Design the end stop for upward wheel travel in an AGV's sprung drive unit. One sits on each of two 20 mm ground steel posts, between a flat plate above and the flange of a ball bush below.

With the wheel hanging, the flange is 26 mm below the plate. It must be stopped after 20 mm of travel. The flange is 42 mm square. Its middle is recessed out to 28 mm diameter, and four 9 mm screw sinks lie on a 43 mm circle.

A hard knock leaves about 320 N for the two stops together, after the spring has taken its part. The stop must stay on its post without extra parts, and must not mark post or flange. We make 600 a year, for indoor use.

A plain ring does the whole job. The gap is 26 mm and the travel 20 mm, so the ring is 6 mm thick.

TPU cushions the contact and is soft enough to spare the ground post. The bore is 19.5 mm on a 20 mm post, a stretch of 2.6%, so the ring holds itself by friction. If it creeps down, the rising flange pushes it back to the plate.

The outside is 40 mm, just inside the 42 mm flange. The ring bears from 28 mm outward and loses a little area over the screw sinks, which leaves about 570 mm². Half of 320 N on that is 0.3 MPa, which is light for this material.

Rings are turned and parted from extruded tube, so no mould is needed for 600 a year. Both faces are flat and alike, and the ring cannot go on the wrong way round.

The model, in build123d:

```python
"""Buffer."""

from build123d import *

BREAK = 0.3  # edge chamfer unless told otherwise; the buffer's edges are left plain
POST_D = 20
BUFFER_D, BUFFER_T = 40, 6
BUFFER_GRIP = 0.5


def tube(d, length, edge=BREAK):
    """The profile of one plain diameter, chamfered at both ends."""
    return [(d, 0, edge), (d, length, edge)]


def half_section(outside, inside=None):
    """The section of a turned piece on one side of its Z axis."""
    corners = outside + (inside or [(0, outside[0][1]), (0, outside[-1][1])])[::-1]
    with BuildSketch(Plane.XZ) as section:
        Polygon(*[(d / 2, z) for d, z, *_ in corners], align=None)
        for d, z, *edge in corners:
            if edge and edge[0]:
                corner = section.vertices().sort_by_distance((d / 2, z, 0))[0]
                chamfer(corner, edge[0]) if edge[0] > 0 else fillet(corner, -edge[0])
    return section.sketch


with BuildPart() as buffer:
    revolve(half_section(tube(BUFFER_D, BUFFER_T, 0), tube(POST_D - BUFFER_GRIP, BUFFER_T, 0)), Axis.Z)

result = buffer.part
```
